This cover encloses the connector board on the standing side of a robot swivel and takes the pull of the cable. Datum: the connector's axis on the mounting flat; x across, y toward the tool, z outward.

- Flat: 37.1 wide. The robot's wrist turns behind y = -29.95, and the flat can shift 0.15 toward it.
- M3 threads in the flat at (±11, 12.5) and (±15, -25).
- Seal: 1.5 mm rubber sheet, to be squeezed by 10 to 30%.
- Board: x ±11.2, y from 8.5 to -26, z from 2 to 3.6, with 2.4 holes at (±9, -9). It is fixed to the cover before fitting.
- On the board: an M12 connector with a hexagon body, 14 across flats and 4.4 high, clamped by a panel nut and not to turn. Screw heads 1.8 high at (±8, -19.4). Solder joints along x = ±1.5, y -14 to -25.
- Room outward: 15 mm. 400 a year.

Cable pull goes through the connector's hexagon into the cover, so it is milled from solid aluminium and anodised rather than made of thin sheet.

It measures 37 × 46.5 × 10 mm and ends at y = -29.5, 0.45 mm short of the wrist.

The inside is cut in steps. A pocket 3.6 mm deep takes the board, which rests against its floor on two M2 screws in blind threads, so no hole comes through to the outside. A deeper room, 14.4 mm wide, holds the connector's hexagon against turning and leaves a 2 mm panel for the nut. A cross-shaped recess, 6.5 mm deep, clears the screw heads and solder joints.

The underside is lowered by 1.25 mm for the rubber, except for a 1 mm land at each end. The lands meet the flat and stop the squeeze at 17%, however hard the screws are tightened. Pocket corners are rounded for the cutter.

The model, in OpenSCAD:

```openscad
// Terminal cover.

$fn = 96;
eps = 0.01;

EDGE = 0.3;  // broken edges
PLATE_T = 9;
HOUSING_L = 52;
END_PLAY = 0.15;
REBATE = 1.2;
SWIVEL_L = HOUSING_L - REBATE;
CORE_L = SWIVEL_L + 2 * END_PLAY;
SHOULDER_T = 1;
RING_T = 1.15;
BARRIER_T = 0.25;
RING_PITCH = RING_T + BARRIER_T;
RINGS = [for (i = [0:7]) SHOULDER_T + RING_T / 2 + i * RING_PITCH];
COLLAR_T = 2;
HUB_L = 17.5;
PLUG_DEPTH = 40;
COVER_W = 37;
COVER_H = 10;
COVER_WALL = 2;
COVER_FRONT = 17;
COVER_CORNER = 2;
COVER_REAR = HOUSING_L + HUB_L - PLUG_DEPTH;
COVER_HOLE = 3.4;
HOUSING_TAPS = [[-11, 12.5], [11, 12.5]];
PAD_TAPS = [[-15, -25], [15, -25]];
COVER_SCREWS = concat(HOUSING_TAPS, PAD_TAPS);
GASKET_SEAT = 1.25;
COVER_LAND = 1;
BOARD_Z = 2;
BOARD_T = 1.6;
BOARD_W = 22.4;
BOARD_FRONT = 8.5;
BOARD_REAR = 26;
BOARD_TOP = BOARD_Z + BOARD_T;
BOARD_GAP = 0.7;
ROOM_CORNER = 1.5;
// over the solder joints and screw heads on the board
TAIL_ROOM_W = 6;
TAIL_ROOM_L = 14;
TAIL_ROOM = 6.5;
BOARD_SCREWS = [[-9, -9], [9, -9]];
BOARD_TAP_HOLE = 4.7;
PLUG_THREAD = 12;
PLUG_FLATS = 14;
PLUG_PLAY = 0.4;
HOUSING_Z = -PLATE_T - END_PLAY;
REAR_Z = HOUSING_Z - HOUSING_L;
FLANGE_Z = -PLATE_T - CORE_L;
PLUG_Z = HOUSING_Z - PLUG_DEPTH;
RINGS_Z = [for (depth = RINGS) FLANGE_Z - COLLAR_T - depth];
COMB_SCREW_Y = 8;
BRUSHES_Z = [for (z = RINGS_Z) z - REAR_Z];
WELL_Z = (BRUSHES_Z[0] + BRUSHES_Z[7]) / 2;
WELL_Y = REAR_Z + WELL_Z - PLUG_Z;

// A blind hole of full diameter to depth, with the drill's point.
module drill(d, depth) {
    rotate_extrude()
        polygon([[0, eps], [0, -depth - d / 2 / tan(59)], [d / 2, -depth], [d / 2, eps]]);
}

// A rounded rectangle from y = front to y = -rear.
module panel(width, front, rear, corner) {
    translate([0, (front - rear) / 2])
        offset(r = corner)
            square([width - 2 * corner, front + rear - 2 * corner], center = true);
}

// A slot along x, its length taken between the end centres.
module slot(length, width) {
    hull()
        for (x = [-length / 2, length / 2])
            translate([x, 0])
                circle(d = width);
}

// The cover's block, its top edge chamfered.
module blank() {
    hull()
        for (x = [-COVER_W / 2 + COVER_CORNER, COVER_W / 2 - COVER_CORNER],
             y = [-COVER_REAR + COVER_CORNER, COVER_FRONT - COVER_CORNER])
            translate([x, y, 0]) {
                cylinder(h = COVER_H - EDGE, r = COVER_CORNER);
                translate([0, 0, COVER_H - EDGE])
                    cylinder(h = EDGE, r1 = COVER_CORNER, r2 = COVER_CORNER - EDGE);
            }
}

module cover() {
    difference() {
        blank();

        // gasket seat, open at both sides
        translate([-COVER_W / 2 - eps, -COVER_REAR + COVER_LAND, -eps])
            cube([COVER_W + 2 * eps, COVER_FRONT + COVER_REAR - 2 * COVER_LAND, GASKET_SEAT + eps]);

        // board room
        translate([0, 0, -eps])
            linear_extrude(BOARD_TOP + eps)
                panel(BOARD_W + 2 * BOARD_GAP, BOARD_FRONT + BOARD_GAP, BOARD_REAR + BOARD_GAP, ROOM_CORNER);

        // holds the connector against turning
        translate([0, 0, -eps])
            linear_extrude(COVER_H - COVER_WALL + eps)
                panel(PLUG_FLATS + PLUG_PLAY, BOARD_FRONT, BOARD_FRONT, 4);

        // tail room
        translate([0, WELL_Y, -eps])
            linear_extrude(TAIL_ROOM + eps) {
                slot(2 * COMB_SCREW_Y, TAIL_ROOM_W);
                rotate(90)
                    slot(TAIL_ROOM_L - TAIL_ROOM_W, TAIL_ROOM_W);
            }

        for (p = BOARD_SCREWS)
            translate([p[0], p[1], BOARD_TOP])
                rotate([180, 0, 0])
                    drill(2, BOARD_TAP_HOLE);  // M2

        translate([0, 0, -eps])
            cylinder(h = COVER_H + 2 * eps, d = PLUG_THREAD + PLUG_PLAY);

        for (p = COVER_SCREWS)
            translate([p[0], p[1], -eps])
                cylinder(h = COVER_H + 2 * eps, d = COVER_HOLE);
    }
}

cover();
```
